- Piston rod of a gas-loaded hydraulic cylinder that holds up part of a robot arm's weight. It only ever pulls: 38 to 53 kN in normal work, 61 kN in a fast move.
- Datum: the seat in the piston, at the floor of a socket 40 across and 14 deep. Behind it the piston has an M27x2 thread 32 deep.
- The other end screws into an eye whose face lies at 303 mm, thread M27x2, 36 deep.
- The rod runs in a bush of 40.02 bore, a 40 mm hydraulic seal and a wiper. When the arm draws the rod in furthest, the wiper's outer edge is at 236 mm. From there the rod moves out by up to 149 mm.
- The rod is pushed through the seals from the piston's side, eye end first.
- Both threads are tightened to 480 N m, so the rod must be held while the eye goes on.
- Outside, it meets hose water.
- 600 a year.

A changing load on a loose joint would break a thread long before plain tension does, so both joints are clamped harder than they are ever pulled. A torque of 480 N m gives 480 / (0.2 x 0.027) = 89 kN against 61. The smallest section is the thread relief, 24 across: 89,000 / 452 = 197 MPa, easy for 42CrMo4. Each relief has a 1.2 mm radius at the shoulder.

The rod is turned from bar. Its 39.94 mm shank is then ground for the seals and hard chromed against rust and wear.

Something has to hold it against 480 N m without scarring that surface. I put two spanner flats, 32 across and 20 long, on a neck outside the wiper. The neck takes the last 34 mm, from 269 to 303, and the wiper never comes beyond 236. It is 38 across, so the edges of the flats pass beneath the 40 mm seal lips during assembly. A 3 mm taper leads the lips up onto the shank. The neck always stands out in the hose water, so the chrome covers it and its flats too, as far as the eye's face.

The model, in FreeCAD:

```python
"""Balancer rod."""

from math import sin, tan

import FreeCAD as App
import Part
from FreeCAD import Vector

PLAY = 0.06

LEVER = 125
PIVOT_DISTANCE = 700
EYE_REACH = 95
SPIGOT = 15
ROD = 40
ROD_THREAD = 27
STUD = 32
STUD_RELIEF, STUD_ROOT = 5, 1.2  # DIN 76 B: its length, and the radius at the shoulder
ROD_NECK, ROD_FLATS = (38, 34, 3), (32, 20)  # it stays outside the wiper and under the seals' lips: diameter, length, lead-in; across, length
BOTTOM_THICKNESS = 30
BARREL_FROM = EYE_REACH + BOTTOM_THICKNESS
ROD_LENGTH = PIVOT_DISTANCE - LEVER - EYE_REACH - (BARREL_FROM + SPIGOT + 5 + STUD)


def outline(points):
    """A polygon of (radius, z). A third number on a point rounds that corner."""
    corners = [Vector(p[0], 0, p[1]) for p in points]
    edges = []
    start = end = corners[0]
    for i in range(1, len(points)):
        corner = corners[i]
        if len(points[i]) > 2:
            radius = points[i][2]
            back = (corners[i - 1] - corner).normalize()
            ahead = (corners[i + 1] - corner).normalize()
            half = back.getAngle(ahead) / 2
            first = corner + back * (radius / tan(half))
            last = corner + ahead * (radius / tan(half))
            middle = corner + (back + ahead).normalize() * (radius / sin(half) - radius)
            edges.append(Part.makeLine(end, first))
            edges.append(Part.Arc(first, middle, last).toShape())
            end = last
        else:
            edges.append(Part.makeLine(end, corner))
            end = corner
    edges.append(Part.makeLine(end, start))
    return Part.Face(Part.Wire(edges))


def turn(points):
    """Revolves a profile of (radius, z) about the z axis."""
    return outline(points).revolve(Vector(0, 0, 0), Vector(0, 0, 1), 360)


def bored(profile):
    """Closes an outside profile by the axis."""
    return [(0, profile[0][1]), *profile, (0, profile[-1][1])]


def stud(z, way):
    """A threaded end with its relief, from the shoulder at z outward."""
    r = ROD_THREAD / 2
    return [(r - 1.5, z, STUD_ROOT), (r - 1.5, z + way * STUD_RELIEF / 2), (r, z + way * STUD_RELIEF), (r, z + way * (STUD - 1.5)), (r - 1.5, z + way * STUD)][::way]


def rod_profile():
    r, (neck, length, lead_in) = (ROD - PLAY) / 2, ROD_NECK
    start = ROD_LENGTH - length
    return [*stud(0, -1), (r - 1, 0), (r, 1), (r, start - lead_in), (neck / 2, start), (neck / 2, ROD_LENGTH - 0.5), (neck / 2 - 0.5, ROD_LENGTH), *stud(ROD_LENGTH, 1)]


def rod_cuts():
    """What the two flats take away."""
    across, length = ROD_FLATS
    width = ROD + 10
    corner = Vector(across / 2, -width / 2, ROD_LENGTH - ROD_NECK[1] / 2 - length / 2)
    pad = Part.makeBox((ROD - across) / 2 + 0.5, width, length, corner)
    return [pad.rotated(Vector(0, 0, 0), Vector(0, 0, 1), angle) for angle in (0, 180)]


part = turn(bored(rod_profile()))
for cut in rod_cuts():
    part = part.cut(cut)

result = part
Part.show(result)
```
